Between the wheels of a powered wheelchair, the body cover has an open arch on each side that needs a filler panel, removable by hand for access. Two upright plates, 3 mm thick, stand behind the arch with rubber grommets of 6.6 mm bore, 122 mm apart on a level line, whose flanges are 14 mm across and stand 1.5 mm out from the plates; from the rear grommet's centre, the arch's edges lie about 37 mm to the rear, 235 mm to the front and 35 mm above, and it is open below. The arch's ends lean inward as they rise, by 1 in 8 at the rear and about 1 in 4 at the front, into top corners of 26 and 22 mm radius. The panel's rim should stand 7 mm outboard of the plates' outer faces, and nothing may reach more than 95 mm beyond the rim; it sees sun, rain and brushing legs, and 4,000 are made yearly.

This is a light panel that someone should be able to pull off and push back. I make it in ASA for the sunlight, as one moulding 2.5 mm thick with no separate fasteners.

Two pegs on its back push into the grommets. They are 7 mm across at the tip and thicken slightly towards the panel, so the 6.6 mm rubber grips them harder as they go in. They reach 16 mm behind the rim, which takes them 6 mm past the plates. Plain pegs wouldn't stop at that depth: they thicken by only 0.15 mm over the next 7 mm, so a push or a leg could drive the rim in by up to 7 mm. Each peg therefore has four ribs, 1.5 mm thick at the face and 13 mm across at their ends, that end 5.5 mm behind the rim and rest on the grommet's flange.

The pegs are hollow. A 4 mm core would leave their wall 2.2 mm thick where it meets the 2.5 mm face. That is 88% of the face's thickness, where about 60% is the usual limit, so sink marks would be likely to show. The core is therefore 5.4 mm at the tip, which leaves a wall of 1.5 mm at the face and 0.8 mm at the tip.

The outline is 264 × 64 mm with 26 mm corners and leaves a gap of about 1.4 mm or more to the arch. The face is crowned by 21 mm, which stiffens the thin wall against legs. The shape is the same end for end except for the pegs' places.

The model, in FreeCAD:

```python
"""Side pod. Fills the cover's side arch; its two pegs push into grommets.

x runs forward from a point 165 mm to the rear of the rear grommet's centre, y across the panel's height from the grommets' level, z outboard from the rim.
"""

import math
import FreeCAD as App
import Part
from FreeCAD import Vector

THIN = 2.5  # small mouldings
POST_X = (165, 287)
BEND = math.sqrt(0.5)  # the weight of a quarter circle's middle pole


def lean(height, angle):
    return abs(height) * math.tan(math.radians(angle))


def screw_boss(at, d, hole, root, tip):
    """A drafted tube from its tip up to its root."""
    base, height = Vector(at[0], at[1], tip), root - tip
    outside = Part.makeCone(d / 2, d / 2 + lean(height, 0.6), height, base)
    return outside.cut(Part.makeCone(hole / 2, hole / 2 - lean(height, 0.55), height, base))


def spans(rows):
    """Rows of a quadratic spline's control points, cut into the three rows of each Bezier span."""
    joints = [rows[0], *([(p + q) / 2 for p, q in zip(a, b)] for a, b in zip(rows[1:-2], rows[2:-1])), rows[-1]]
    return list(zip(joints, rows[1:], joints[1:]))


def heading(line, k):
    """The mean direction of a row of points at one of them; it is shorter where the row turns."""
    i, j = max(k, 1), min(k + 1, len(line) - 1)
    return ((line[i] - line[i - 1]).normalize() + (line[j] - line[j - 1]).normalize()) / 2


def outline(box, inset, radius, z):
    """The poles of a rounded rectangle, three to an edge; corners and sides alternate."""
    x0, x1, y0, y1 = box[0] + inset, box[1] - inset, box[2] + inset, box[3] - inset
    corners = [Vector(x0, y0, z), Vector(x1, y0, z), Vector(x1, y1, z), Vector(x0, y1, z)]
    edges = []
    for k, corner in enumerate(corners):
        before, after = corners[k - 1], corners[(k + 1) % 4]
        start = corner + (before - corner).normalize() * radius
        end = corner + (after - corner).normalize() * radius
        following = after + (corner - after).normalize() * radius
        edges += [[start, corner, end], [end, (end + following) / 2, following]]
    return edges


def cap(ring):
    """The flat face within an outline."""
    edges = []
    for (a, b, c), (d, _, e) in zip(ring[::2], ring[1::2]):
        middle = (a + b * (2 * BEND) + c) / (2 + 2 * BEND)
        edges += [Part.Arc(a, middle, c).toShape(), Part.LineSegment(d, e).toShape()]
    return Part.Face(Part.Wire(edges))


def bezier_face(rows, weights):
    surface = Part.BezierSurface()
    surface.increase(2, 2)
    for u, row in enumerate(rows, 1):
        for v, (pole, weight) in enumerate(zip(row, weights), 1):
            surface.setPole(u, v, pole, weight)
    return surface.toShape()


def dome(box, profile, wall=0.0):
    """A crowned body on an outline; profile holds the control points (inset, z) from the rim to the flat top. With wall, the room inside, which runs past the rim."""
    line = [Vector(inset, z, 0) for inset, z in profile]
    ways = [heading(line, k) / heading(line, k).Length ** 2 for k in range(len(line))]
    levels = [(p.y - wall * t.x, p.x + wall * t.y) for p, t in zip(line, ways)]
    if wall:
        levels[0] = (levels[0][0] - 1, levels[0][1])
    r = box[4]
    ease = max(1 - (r - 1.5) / (profile[-1][0] + 3), 0)
    rings = [outline(box, inset, r + inset * ease - inset, z) for z, inset in levels]
    faces = [cap(rings[0]), cap(rings[-1])]
    for rows, weight in zip(zip(*rings), (BEND, 1.0) * 4):
        faces += [bezier_face(patch, (1.0, weight, 1.0)) for patch in spans(rows)]
    return Part.Solid(Part.Shell(faces))


POD = (130, 394, -32, 32, 26)  # x0, x1, y0, y1, corner radius
POD_CROWN = [(0, 0), (0.15, 7), (9, 17), (22, 21), (28, 21.4)]

PEG_STOP, PEG_ROOT = -5.5, 20  # the outer faces of the grommets' flanges, and a level within the face's wall
PEG_RIB = (3.1, 6.5, -0.5, 0.5)  # x0, x1, y0, y1 at the stop, from within the peg's wall outward


def rib_wire(z, grow):
    x0, x1, y0, y1 = PEG_RIB[0] - grow, PEG_RIB[1] + grow, PEG_RIB[2] - grow, PEG_RIB[3] + grow
    return Part.makePolygon([Vector(x0, y0, z), Vector(x1, y0, z), Vector(x1, y1, z), Vector(x0, y1, z), Vector(x0, y0, z)])


def ribbed_pegs():
    """The pegs, each with four ribs that stop it on its grommet; walls and ribs are 1.5 at the face, against sink marks."""
    rib = Part.makeLoft([rib_wire(PEG_STOP, 0), rib_wire(PEG_ROOT, lean(PEG_ROOT - PEG_STOP, 0.6))], True, True)
    pegs = [screw_boss((x, 0), 7, 5.4, PEG_ROOT, -16) for x in POST_X]
    ribs = [rib.rotated(Vector(0, 0, 0), Vector(0, 0, 1), 45 + 90 * k).translated(Vector(x, 0, 0)) for x in POST_X for k in range(4)]
    return pegs + ribs


pod = dome(POD, POD_CROWN)
pod = pod.cut(dome(POD, POD_CROWN, THIN))
pod = pod.multiFuse(ribbed_pegs()).removeSplitter()

result = pod
Part.show(result)
```
